The lever of a guitar capo turns on this pin. The lever's fork is 10 mm wide overall and 5.0 mm inside, so each lug is 2.5 mm thick. Between the lugs sits a bar 4.8 mm wide.

Measured from the outer face of the near lug, the holes are 2.6 mm across through the near lug and the bar, down to 7.5 mm. From there to 10 mm, in the far lug, the hole is 2.1 mm.

The lever swings through almost 180 degrees, 50,000 times, and must stay free: fixing the pin may not squeeze the fork on the bar. The bar's load on the pin is 90 N, at times 180 N. Nothing may come loose. A hand plays beside it, so keep within 2 mm of either face, smooth. We use 30,000 a year, and they get sweaty.

The stepped holes let a shoulder do the work. The shank is 2.5 mm across and ends in a shoulder 7.5 mm under the head, which is just at the far lug's inner face. A 2.0 mm tail goes on through that lug and is rolled over outside. The lug is gripped between shoulder and tail, so no setting force reaches the fork, and the bar keeps its 0.2 mm of side play.

Cold heading in soft, low-carbon steel suits the shape and the number, and the steel is ductile enough to roll. The tail has a 1.2 mm hollow, so that it spreads at a light force, to 3.2 mm across and 0.4 mm high. The head is a smooth dome, 4.4 x 1.2 mm.

Half of 90 N on the tail's 3.1 mm² is 14 MPa in shear, so double load is no trouble. The pin is nickel plated, but rolling may crack the plating at the tail, where rust could start.

The model, in CadQuery:

```python
"""Lever rivet."""

import math

import cadquery as cq

BAR_WIDTH = 4.8
FORK_WIDTH = BAR_WIDTH + 0.2
LEVER_WIDTH = 10
LARGE_HEAD = (4.4, 1.2)
LEVER_SHANK = 2.5
RIVET_STEP = 0.5  # shank less tail
HOLLOW_D, HOLLOW_DEPTH, CLINCH_D, CLINCH_HEIGHT = 0.6, 0.15, 1.6, 0.2  # in tail diameters
LEVER_RIVET = (LEVER_SHANK, *LARGE_HEAD, LEVER_WIDTH, FORK_WIDTH)


def make_pivot(shank, head_d, head_height, grip, fork):
    """A shoulder rivet as set: the head stands on z = 0, and the hollow tail is rolled over at z = -grip."""
    d, shoulder = shank - RIVET_STEP, -(grip + fork) / 2
    floor, end = HOLLOW_DEPTH * d - grip, -CLINCH_HEIGHT * d - grip
    dome_r = ((head_d / 2) ** 2 + head_height**2) / (2 * head_height)
    dome_mid = (head_d / 4, head_height - dome_r + math.sqrt(dome_r**2 - (head_d / 4) ** 2))
    return (
        cq.Workplane("XZ")
        .polyline([(0, head_height), (0, floor), (HOLLOW_D * d / 2, floor), (HOLLOW_D * d / 2, end), (CLINCH_D * d / 2, end),
                   (CLINCH_D * d / 2, -grip), (d / 2, -grip), (d / 2, shoulder), (shank / 2, shoulder), (shank / 2, 0), (head_d / 2, 0)])
        .threePointArc(dome_mid, (0, head_height))
        .close()
        .revolve(360, (0, 0, 0), (0, 1, 0))
        .faces("<Z")
        .edges()
        .fillet(0.75 * CLINCH_HEIGHT * d)
    )


result = make_pivot(*LEVER_RIVET)
```
